Two round bosses on a robot's shoulder need closing. Behind one lies the reducer, behind the other the motor and its cables. A fitter opens them for service; otherwise they must keep out coolant mist, survive knocks from workpieces, and be earthed to the casting.

Each boss is Ø158 outside with a Ø148 bore, its face machined flat. Parts inside stand up to 7 mm proud of that face, within Ø120. Below the face the bore is free for at least 15 mm outside Ø138; farther in and deeper lie cables and their ties. Two M4 threaded holes run in radially through the boss, 8 mm below the face, and two notches in its edge take a lever. No screw heads may show on the front. With two to a robot, we need 600 a year.

The cap must clear parts 7 mm proud of the boss, seal, and hold without screws in its front. It is turned from 6061-T6 in two chuckings and painted; a round part needs no tool for this.

A Ø158 rim, 4 mm thick, covers the boss's face. Inside it a Ø139 disc rises to 11 mm. With a 2.5 mm top the ceiling is 8.5 mm above the face, 1.5 mm over the tallest part.

A Ø147.9 spigot, 12 mm long, enters the bore and carries two grooves, each 1.55 mm deep. The outer one holds an O-ring of 2 mm cord, squeezed to 1.6 mm, or 20 %. The second, 4 mm wide and 8 mm below the face, lies under the boss's threaded holes. Two set screws press on its bare floor: they lock the cap and earth it. The O-ring lies outermost and stops coolant under the rim, but the set screws' threads open into the bore behind it and alone would let mist in. So once both screws are tight, a dab of neutral-cure silicone fills each hole over its screw. It goes on last, so the screws' tips and threads still earth the cap. For service the fitter picks it out to reach the screws, and fills the holes afresh after closing.

CAD program (CadQuery, mm):

```python
"""Shoulder cap."""

import cadquery as cq

MOUTH, CAP_D, RIM, DISC_D, CAP_H = 148, 158, 4, 139, 11
SHORT_SET_SCREW = (4, 6)
CAP_SPIGOT = 12
CAP_RING = 5
CAP_WALL = 2.5
GROOVE = (2.65, 1.55)
CAP_GROOVE_Z, CAP_SCREW_Z = -3.5, -8  # middles of the O-ring's groove and of the set screws' groove; silicone over the tightened screws seals their threads


def outline(points):
    """A closed sketch through corners (u, v); a third number rounds that corner, or chamfers it if negative."""
    corners = [p[:2] for p in points]
    shape = cq.Sketch().polygon(corners + corners[:1])
    for u, v, size in (p for p in points if len(p) > 2):
        corner = shape.reset().vertices(cq.selectors.NearestToPointSelector((u, v, 0)))
        shape = corner.fillet(size) if size > 0 else corner.chamfer(-size)
    return shape.reset()


CAP_FIT = 0.1  # off the spigot's diameter


def cap_profile():
    spigot, inner, top = (MOUTH - CAP_FIT) / 2, DISC_D / 2 - 3, CAP_H - CAP_WALL
    return [(0, CAP_H), (DISC_D / 2, CAP_H, 3), (DISC_D / 2, RIM, 1), (CAP_D / 2, RIM, 2), (CAP_D / 2, 0, -0.3), (spigot, 0),
            (spigot, -CAP_SPIGOT, -1), (spigot - CAP_RING, -CAP_SPIGOT, -0.5), (spigot - CAP_RING, 0), (inner, 1), (inner, top, 1), (0, top)]


CAP_GROOVES = ((CAP_GROOVE_Z, GROOVE[0]), (CAP_SCREW_Z, SHORT_SET_SCREW[0]))
groove_floor = MOUTH - CAP_FIT - 2 * GROOVE[1]

lid = cq.Workplane("XZ").placeSketch(outline(cap_profile())).revolve(360, (0, 0, 0), (0, 1, 0))

for z, width in CAP_GROOVES:
    groove = (
        cq.Workplane("XY", origin=(0, 0, z - width / 2))
        .circle(groove_floor / 2 + 2 * GROOVE[1])
        .circle(groove_floor / 2)
        .extrude(width)
    )
    lid = lid.cut(groove)

result = lid
```
